- The gripping face of a prosthetic fingertip: it must hold smooth things without slipping and give a little.
- It is bonded to a seat in the fingertip. From its start the seat is flat for 13.5 mm, bends with a 5 mm radius, then slopes up at 30° for about 9 mm to the tip.
- The fingertip is about 15 mm wide where the seat starts and 13 at the bend, with rounded sides and a rounded end. The rounded sides leave the seat's own face narrower: about 11.5 mm at its start and 10 at the bend.
- In a pinch the sloping end meets the thumb's pad, nearly flat, with about 20 N.
- Skin grease, sweat, household cleaners. It wears, and is replaced at service.
- The seat allows 2 mm of thickness.
- 200 a year.

Grease and wear decide the material: nitrile rubber stands skin oils, and a worn pad can be peeled off and replaced.

At 200 a year a mould isn't worth having for so plain a shape. The pad is cut flat from 1.5 mm sheet, which is soft enough to take the seat's slight bend as it is bonded.

It follows the seat: 13.5 mm flat, then 8 mm at 30°, which ends just short of the tip, where an edge would catch. The bend takes 1.3 mm of those 8, so in a pinch the straight part of the sloping end carries 20 N on about 60 mm², or 0.33 MPa, still a soft contact.

The width is 10 mm, all that the seat's face has at the bend; a wider pad would overhang there. The corners have a 4 mm radius, because square ones would overhang the rounded end and be the first to lift.

CAD program (build123d, mm):

```python
"""Tip pad."""

import math
from build123d import *

PAD_T = 1.5
PAD_BEND, PAD_BEND_R, PAD_CORNER_R = 30, 5, 4  # a pad's end slopes up to the tip, where finger and thumb meet flat
TIP_PAD = (13.5, 8, 10)
Z = Vector(0, 0, 1)


def polar(radius, angle):
    return radius * math.cos(math.radians(angle)), radius * math.sin(math.radians(angle))


def pad_corners(size, off=0.0):
    """A pad seen from the side, this far off its back: flat along X from the origin, then sloping up."""
    flat, end, _ = size
    knee = Vector(flat + off * math.tan(math.radians(PAD_BEND / 2)), -off)
    return [Vector(0, -off), knee, Vector(flat, 0) + polar(end, PAD_BEND) + polar(off, PAD_BEND - 90)]


size = TIP_PAD

with BuildPart() as pad:
    with BuildSketch():
        with BuildLine():
            FilletPolyline(*pad_corners(size, PAD_T / 2), radius=PAD_BEND_R + PAD_T / 2)
        trace(line_width=PAD_T)
    extrude(amount=size[2] / 2, dir=Z, both=True)
    fillet(pad.edges().filter_by(lambda edge: abs(edge.length - PAD_T) < 1e-3), PAD_CORNER_R)

result = pad.part
```
